- A vacuum lifting frame has a long steel spine, a 70 mm square tube with 4 mm walls. At each side of the hub the tube passes through a 12.7 mm steel root plate and is welded to it all round.
- This part stiffens that corner against bending in the plane of the glass. It stands between the tube's side face and the plate's outer face, one on each side of the tube.
- At the tube's mid-height the plate reaches 83 mm beyond the tube's side.
- Worst case: 200 kg hangs at the spine's end, 1,172 mm from the plate's outer face, with the pane upright.
- The tube's own weld to the plate runs through the corner and must stay whole.
- Both neighbours are S355. The frame is painted after welding.
- 24 a year.

The load makes 200 x 9.81 x 1.172 = 2.3 kN m at the plate. The bare tube would see 112 MPa there, right in its weld, where repeated lifting does most harm.

A flat triangle on each side widens the section where the moment is greatest. It is laser-cut from 6.35 mm S355, the same steel as its neighbours, and runs 105 mm along the tube and 52 mm up the plate. With two of them, the stress at the plate falls to about 63 MPa. Past their ends the tube alone carries 102 MPa, away from the root weld but right at the end of each gusset's own weld. So the worst stress in a weld on the tube falls only from 112 to 102 MPa, and those weld ends are the first place to look for cracks.

The inner corner is cut off by 8 mm, so the gusset straddles the tube's weld. Both tips end in a blunt 8 mm edge, since a sharp point would burn away under the arc. At 52 mm it leaves 31 mm of plate outside it for the fillet weld.

The part in FreeCAD (millimetres):

```python
"""Root gusset."""

import FreeCAD as App
import Part
from FreeCAD import Vector

T6 = 6.35

corners = [(8, 0), (105, 0), (105, 8), (8, 52), (0, 52), (0, 8)]
points = [Vector(x, y, 0) for x, y in corners]
outline = Part.makePolygon(points + points[:1])
gusset = Part.Face(outline).extrude(Vector(0, 0, T6))

result = gusset
Part.show(result)
```
